Users turn and press an encoder through this part. Zero is the mouth of its fixed bearing, a 3.5 mm bore running 5.2 mm down inside an M7 threaded tube. Above, a knob needs a 6 mm round seat with a flat 7 mm long, 4.5 mm across, ending at +9.8 mm at rest. A press moves the part down 0.7 mm and must end firmly on the tube's face. Below, a sprung ring of 0.3 mm wire, 3.15 mm inside and centred at -5.34 mm, holds it against pull. A rotor between -6.7 and -8.5 mm has a driving hole 2.26 mm across two flats and 3.52 mm round, in which the part slides. A rubber plunger meets its end at -7.92 mm. Loads are 20 N sideways at +8.8 mm, 80 N of pull and 50 N of push. About 1 g is allowed. 100,000 a year.

The tube's thread leaves no wall round a 6 mm bore, so the shaft is 6 mm only above it and 3.46 mm inside. The step stands 0.7 mm above the tube's face and makes the push stop.

At the mouth, 20 N x 8.8 mm bends the journal with 43 MPa. Aluminium 6061-T6 carries that easily and weighs 0.8 g; brass would weigh 2.5 g.

A groove 0.5 mm wide with a 3.15 mm core takes the ring; 80 N gives 10 MPa there. Two flats, 2.2 mm apart, start at -5.95 mm. After a full press their upper end is at -6.65 mm, still just above the rotor, so the round part never jams in its hole.

It is turned from bar in one chucking, then milled. Both drive flats are cut from one zero, so that they stay central, and all flats are open at the shaft's ends. Chamfers at both ends ease the knob, the ring and the rotor on.

The part in CadQuery (millimetres):

```python
"""Shaft, upright on the Z axis. The brief's zero, the bearing's mouth, is at Z = 11.6."""

from math import cos, radians, tan
import cadquery as cq

WELL_FLOOR = 1.7
BORE_D = 3.5
CUP_D, CUP_Z, CUP_CONE = 3.9, 6.3, 31  # the ring's seat in the fixed bearing, below the bore: its cone presses the ring shut, its wall traps it
HEAD_D, HEAD_FLAT, HEAD_Z, SHAFT_TOP, FLAT_L, HEAD_CHAMFER, HEAD_BREAK = 6, 4.5, 12.3, 21.4, 7, 0.5, 0.2
JOURNAL_D, DRIVE_AF, DRIVE_TOP, END_CHAMFER = BORE_D - 0.04, 2.2, 5.65, 0.25
GROOVE_D = 3.15
GROOVE_W = 0.5
RING_WIRE = 0.3
RING_R = (GROOVE_D + RING_WIRE) / 2
RING_Z = CUP_Z + (CUP_D / 2 - RING_R) * tan(radians(CUP_CONE)) - RING_WIRE / 2 / cos(radians(CUP_CONE))
GROOVE_Z = RING_Z - RING_WIRE / 2
OUTER_ID = 3.5
OUTER_OD = 5.4
PIP_D = 0.3
PIP_H = 0.15
CENTRE_PIP_H = 0.08
DOME_D, DOME_T, DOME_RISE, DOME_PRELOAD = 5, 0.06, 0.2, 0.01
PIP_R = (OUTER_ID + OUTER_OD) / 4
DOME_R = (DOME_D**2 / 4 + DOME_RISE**2) / (2 * DOME_RISE)
DOME_TRAVEL = (PIP_R + PIP_D / 2) ** 2 / (2 * DOME_R) + PIP_H - CENTRE_PIP_H
DOME_Z = WELL_FLOOR + CENTRE_PIP_H + DOME_TRAVEL - DOME_RISE
PLUNGER_L = 1.8
PLUNGER_SQUEEZE = 0.2
PLUNGER_Z = DOME_Z + DOME_RISE + DOME_T - DOME_PRELOAD
SHAFT_END = round(PLUNGER_Z + PLUNGER_L - PLUNGER_SQUEEZE, 2)

shaft = (
    cq.Workplane("XZ")
    .polyline([
        (0, SHAFT_END),
        (JOURNAL_D / 2 - END_CHAMFER, SHAFT_END), (JOURNAL_D / 2, SHAFT_END + END_CHAMFER),
        (JOURNAL_D / 2, GROOVE_Z), (GROOVE_D / 2, GROOVE_Z),
        (GROOVE_D / 2, GROOVE_Z + GROOVE_W), (JOURNAL_D / 2, GROOVE_Z + GROOVE_W),
        (JOURNAL_D / 2, HEAD_Z),
        (HEAD_D / 2 - HEAD_BREAK, HEAD_Z), (HEAD_D / 2, HEAD_Z + HEAD_BREAK),
        (HEAD_D / 2, SHAFT_TOP - HEAD_CHAMFER), (HEAD_D / 2 - HEAD_CHAMFER, SHAFT_TOP),
        (0, SHAFT_TOP),
    ])
    .close()
    .revolve(360, (0, 0, 0), (0, 1, 0))
)

# knob flat
knob_flat = (
    cq.Workplane("XY", origin=(-HEAD_FLAT, 0, SHAFT_TOP - FLAT_L))
    .rect(HEAD_D, HEAD_D)
    .extrude(FLAT_L)
)

# drive flats
drive_flats = (
    cq.Workplane("XY")
    .pushPoints([((DRIVE_AF + HEAD_D) / 2, 0), (-(DRIVE_AF + HEAD_D) / 2, 0)])
    .rect(HEAD_D, HEAD_D)
    .extrude(DRIVE_TOP)
)

result = shaft.cut(knob_flat).cut(drive_flats)
```
